Design the stand for a small wafer lift. A motor hangs under its top; two guide rods stand on it.

Datum: hot plate axis, x to the rear, z from the chassis floor.
- Top face at z 76.5.
- Motor: NEMA 17 (four M3 on 31 mm square, 22 mm pilot), axis at (-55, 0), body 42 square and 34 long.
- Rods: 7.9 mm, at (-55, ±32), each held by an M4 screw from below.
- Sensor, M8 x 1, through the top at (-22, 0).
- Floor threads, M4: x -70 and -22, y ±55.
- Cable bundles are tied to both sides at x -55, z 54.5.
- If the lift runs onto a stop, the motor pulls or pushes with 200 N and 100 N reacts at each rod.
- Dry, about 60 °C. Yearly number 200; no dies.

The stop load closes within the top face: 200 N at the motor against 100 N at each rod. The feet hardly feel it, so a folded sheet will do. I choose steel DC01, 1.52 mm, laser cut, folded and zinc plated.

Between rod and motor screw the lever is 16.5 mm, so the top bends with 1,650 N·mm. The weakest section runs through the pilot and sensor holes, where 37 mm of sheet is left. That gives 115 MPa even if the motor's face adds nothing, below the yield of this steel.

The shape is an upturned U, 90 mm wide and 68 mm long. The motor fits between the walls, and the rod screws stay reachable from below. Feet turned out 18 mm take the floor screws from above. The pilot hole is 22.4 mm, so the motor centres with a little play. Paired 6 x 2 mm slots in each wall take the cable ties.

CAD program (build123d, mm):

```python
"""Lift bracket. x and y are the brief's; z 0 is the top face, which the brief has at z 76.5.
BRACKET_TOP and TIE_Z count from the table under the product's feet, 13.52 below the chassis floor."""

from build123d import *

T = 1.52
CLEAR = {3: 3.4, 4: 4.5, 5: 5.5}
FOOT_H = 12
DRIVE_X, ROD_Y, HOME_X = -55, 32, -22
BRACKET_X, BRACKET_L, BRACKET_W, BRACKET_TOP, BRACKET_FOOT = -46, 68, 90, 90, 18
TIE_X = -55
TIE_Z = 68
MOTOR_HOLES = 31
MOTOR_PILOT = 22
FLOOR = FOOT_H + T


def corners(length, width):
    return [(a * length / 2, b * width / 2) for a in (-1, 1) for b in (-1, 1)]


def shifted(at, points):
    return [(at[0] + x, at[1] + y) for x, y in points]


RODS = [(DRIVE_X, -ROD_Y), (DRIVE_X, ROD_Y)]
MOTOR_SCREWS = shifted((DRIVE_X, 0), corners(MOTOR_HOLES, MOTOR_HOLES))
BRACKET_HOLES = shifted((BRACKET_X, 0), corners(BRACKET_L - 20, BRACKET_W + BRACKET_FOOT + 2))


def channel(width, height, t, brim=0):
    """A folded U section by its outside sizes, with brims turned out; the inner radius is t."""
    with BuildSketch() as s:
        Rectangle(width / 2, height, align=Align.MIN)
        with Locations((0, t)):
            Rectangle(width / 2 - t, height, align=Align.MIN, mode=Mode.SUBTRACT)
        bends = {(width / 2, 0): 2 * t, (width / 2 - t, t): t}
        if brim:
            with Locations((width / 2, height - t)):
                Rectangle(brim, t, align=Align.MIN)
            bends |= {(width / 2 - t, height): 2 * t, (width / 2, height - t): t}
        for corner, radius in bends.items():
            fillet(s.vertices().sort_by_distance((*corner, 0))[0], radius)
        mirror(about=Plane.YZ)
    return s.sketch


def discs(*patterns):
    """Round holes to cut, as pairs of diameter and places."""
    with BuildSketch() as s:
        for d, places in patterns:
            with Locations(*places):
                Circle(d / 2)
    return s.sketch


with BuildPart() as p:
    with BuildSketch(Plane.YZ.offset(BRACKET_X)):
        add(channel(BRACKET_W, BRACKET_TOP - FLOOR, T, BRACKET_FOOT), rotation=180)
    extrude(amount=BRACKET_L / 2, both=True)
    extrude(discs((MOTOR_PILOT + 0.4, [(DRIVE_X, 0)]), (CLEAR[3], MOTOR_SCREWS), (CLEAR[4], RODS + BRACKET_HOLES),
                  (8.4, [(HOME_X, 0)])), amount=-BRACKET_TOP, mode=Mode.SUBTRACT)
    with BuildSketch(Plane.XZ), Locations((TIE_X, TIE_Z - BRACKET_TOP)), GridLocations(0, 7, 1, 2):
        SlotOverall(6, 2)
    extrude(amount=BRACKET_W, both=True, mode=Mode.SUBTRACT)

result = p.part
```
